Six times in each robot, 7,200 a year, a gear shaft's roller bearing must be shifted sideways by up to 0.15 mm either way, in steps of 0.03 mm or less, to set the play of a gear mesh, and must then stay put under 23 kN in peaks. The casting offers a 60 mm bore, 15 mm deep, in a flat boss 80 mm across, and a 3 mm pin that stands 3 mm proud of the boss, 35 mm from the bore's centre. The bearing is 52 mm outside and 15 or 18 mm wide, and it rests on the floor of that bore; everything runs in oil.

Turning an off-centre ring moves the bearing without any screw that could work loose. The bearing's bore stands 0.15 mm off the outside's centre.

For the steps, a 3 mm flange carries 36 holes on a 70 mm circle, and the casting's pin enters one of them. One hole is 10°, which moves the shaft by 0.15 × 0.175 = 0.026 mm at most. The pin sees little: 23 kN × 0.15 mm / 35 mm is about 100 N. The holes are 3.1 mm, and their play shifts the shaft by less than 0.001 mm.

The sleeve is turned from C45, its holes are drilled and reamed in a jig, and the outside is ground to 60.016 mm for a light press fit. The bore is then ground to 51.97 mm in an offset chuck. At its thinnest the wall is about 3.9 mm. The sleeve goes 14.5 mm deep, half a millimetre short, so the bearing and not the sleeve sits on the floor.

CAD program (build123d, mm):

```python
"""Eccentric sleeve. Carries a gear shaft's bearing off its centre; its flange bears on z = 0, and one hole further moves the shaft 0.03 at most."""

import math
from collections import namedtuple
from build123d import *
from build123d.topology import SkipClean

LEAD_IN = 0.8
BEARING_GRIP = 0.016
SEAT_GRIP = 0.03
ECCENTRIC_D = 60
ECCENTRIC_THROW = 0.15
ECCENTRIC_FLANGE = (78, 3)
INDEX_PCD = 70
INDEX_HOLES = 36
INDEX_HOLE_D = 3.1
LAY_BEARING = (20, 52, 15)
FEATURES = []  # the machined features of the piece last built, in their order


class Side(namedtuple("Side", "axis sign level")):
    """A plane square to x, y or z that looks out along sign. A point on it is given by its two other coordinates."""

    def point(self, at=(0, 0), out=0):
        return Vector(*at[:self.axis], self.level + self.sign * out, *at[self.axis:2])

    @property
    def normal(self):
        return self.point(out=1) - self.point()

    def plane(self, at=(0, 0)):
        return Plane(self.point(at), x_dir=(0, 1, 0) if self.axis == 0 else (1, 0, 0), z_dir=self.normal)

    def at(self, at=(0, 0)):
        return self.plane(at).location

    def sunk(self, depth):
        return Side(self.axis, self.sign, self.level - self.sign * depth)


def left(y): return Side(1, 1, y)


def top(z): return Side(2, 1, z)


def polar(radius, angle, about=(0, 0)):
    return about[0] + radius * math.cos(math.radians(angle)), about[1] + radius * math.sin(math.radians(angle))


def circle_of(pcd, count, about=(0, 0), start=None):
    """A bolt circle; it straddles the first axis unless start is given."""
    return [polar(pcd / 2, (180 / count if start is None else start) + 360 * k / count, about) for k in range(count)]


def corners(points):
    """An outline through corners (u, v, radius), as runs (start, end) and arcs (start, middle, end)."""
    turns = []
    for before, here, after in zip([points[-1], *points], points, [*points[1:], points[0]]):
        p, radius = complex(*here[:2]), here[2] if len(here) > 2 else 0
        a, b = [(way := complex(*q[:2]) - p) / abs(way) for q in (before, after)]
        half = math.acos(max(-1, min(1, (a / b).real))) / 2
        back = radius / math.tan(half)
        turns.append([p + a * back, p + (a + b) / abs(a + b) * radius * (1 / math.sin(half) - 1), p + b * back] if radius else [p])
    return joined(turns)


def joined(turns):
    runs = []
    for turn, following in zip(turns, turns[1:] + turns[:1]):
        runs += [turn] * (len(turn) == 3) + [[turn[-1], following[0]]] * (abs(turn[-1] - following[0]) > 1e-6)
    return [[(p.real, p.imag) for p in run] for run in runs]


def sketch(side, outline):
    return Face(Wire([(Edge.make_line if len(run) == 2 else Edge.make_three_point_arc)(*map(side.point, run)) for run in outline]))


def spun(side, profile, at=(0, 0), seam=0):
    """A body of revolution about the side's normal, from corners (radius, height, corner radius)."""
    return Solid.revolve(sketch(left(0), corners(profile)), 360, Axis.Z).moved(side.at(at) * Rot(0, 0, seam))


def rod(side, at, d, length):
    return Solid.make_cylinder(d / 2, length, side.plane(at))


def cut(*solids):
    with SkipClean():
        add(list(solids), mode=Mode.SUBTRACT, clean=False)


def note(kind, **sizes):
    FEATURES.append(dict(kind=kind, **sizes))


def holes(side, points, profile):
    cut(*(spun(side, profile, at) for at in points))


def ream(side, points, d, depth):
    core = d - 0.15
    note("drill", side=side, points=points, d=core, depth=depth + 0.5, ream=d)
    holes(side, points, [(0, 0), (d / 2, 0), (d / 2, -depth), (core / 2, -depth), (core / 2, -depth - 0.5), (0, -depth - 0.5 - 0.3 * core)])


def turned(profile):
    """The half section of a turned piece about z, from corners (radius, z): up the outside, and down the inside."""
    note("turn", profile=profile)
    return sketch(left(0), corners(profile))


def stepped(start, outside, inside=(), edge=0.5):
    """The half section of a turned piece about z, from steps (diameter, up to z); its outer corners are chamfered."""
    def walls(steps):
        return [p for (d, z1), z0 in zip(steps, [start, *(z for _, z in steps)]) for p in ((d / 2, z0), (d / 2, z1))]
    points, profile = walls(outside) + walls(inside or [(0, outside[-1][1])])[::-1], []
    for before, here, after in zip([points[-1], *points], points, [*points[1:], points[0]]):
        a, b = complex(*before) - complex(*here), complex(*after) - complex(*here)
        size = min(edge, 0.45 * abs(a), 0.45 * abs(b))
        profile += [(here[0] + size * w.real / abs(w), here[1] + size * w.imag / abs(w)) for w in (a, b)] if here[0] and (a / b).imag > 0 and size > 0.2 else [here]
    return turned(profile)


(flange_d, flange_t), end = ECCENTRIC_FLANGE, 0.5 - LAY_BEARING[2]
with BuildPart() as bush:
    revolve(stepped(end, [(ECCENTRIC_D + BEARING_GRIP, 0), (flange_d, flange_t)], [(LAY_BEARING[1] - 0.5, flange_t)], LEAD_IN), Axis.Z)
    cut(rod(top(end), (ECCENTRIC_THROW, 0), LAY_BEARING[1] - SEAT_GRIP, flange_t - end))
    ream(top(flange_t), circle_of(INDEX_PCD, INDEX_HOLES, start=0), INDEX_HOLE_D, flange_t + 1)

result = bush.part
```
